- Keeps a timing belt from running off the end of its pulley; one at each end of the teeth.
- Pulley: seat 25 mm across and 1 mm wide, against the end face of teeth 30.6 mm across. Once the flange is on, a lip of the pulley is rolled out over it to 26.2 mm across and holds it.
- Belt: AT5, 16 mm wide, its back running at about 33.6 mm diameter, up to 1.7 m/s. It may enter slightly out of line.
- Load: light rubbing of the belt's edge.
- Dry indoor air, with some damp.
- 10,000 a year.

A belt that wanders should meet a smooth slope, not an edge. The washer is flat to 31.5 mm, just past the teeth, so it lies fully on their end face. From there it flares away from the belt at 12° to 36.5 mm, which is 1.4 mm above the belt's back and about 0.5 mm wider at the rim.

The rubbing load is small, so 1 mm DC01 is stiff enough and matches the seat's width. One stroke cuts rim and bore together, which keeps them concentric, and a second tool flares the rim. The bore is 25.06 mm: it drops over the seat and still runs true, and the rolled lip covers its edge by 0.57 mm all round. Zinc plating after pressing covers the cut edges.

CAD program (CadQuery, mm):

```python
"""Pulley flange."""

import math
import cadquery as cq

DISC_D, DISC_T, DISC_SEAT, DISC_FLAT, DISC_FLARE = 36.5, 1, 25, 31.5, 12


def tan(degrees):
    return math.tan(math.radians(degrees))


def disc_face(z):
    """One face of a pulley flange: flat, then flared away from the belt."""
    knee = DISC_FLAT / 2 - z * tan(DISC_FLARE / 2)
    return [(DISC_SEAT / 2 + 0.03, z), (knee, z), (knee + (DISC_D - DISC_FLAT) / 2, z + (DISC_D - DISC_FLAT) / 2 * tan(DISC_FLARE))]


points = disc_face(0) + disc_face(DISC_T)[::-1]

result = cq.Workplane("XZ").polyline(points).close().revolve(360, (0, 0), (0, 1))
```
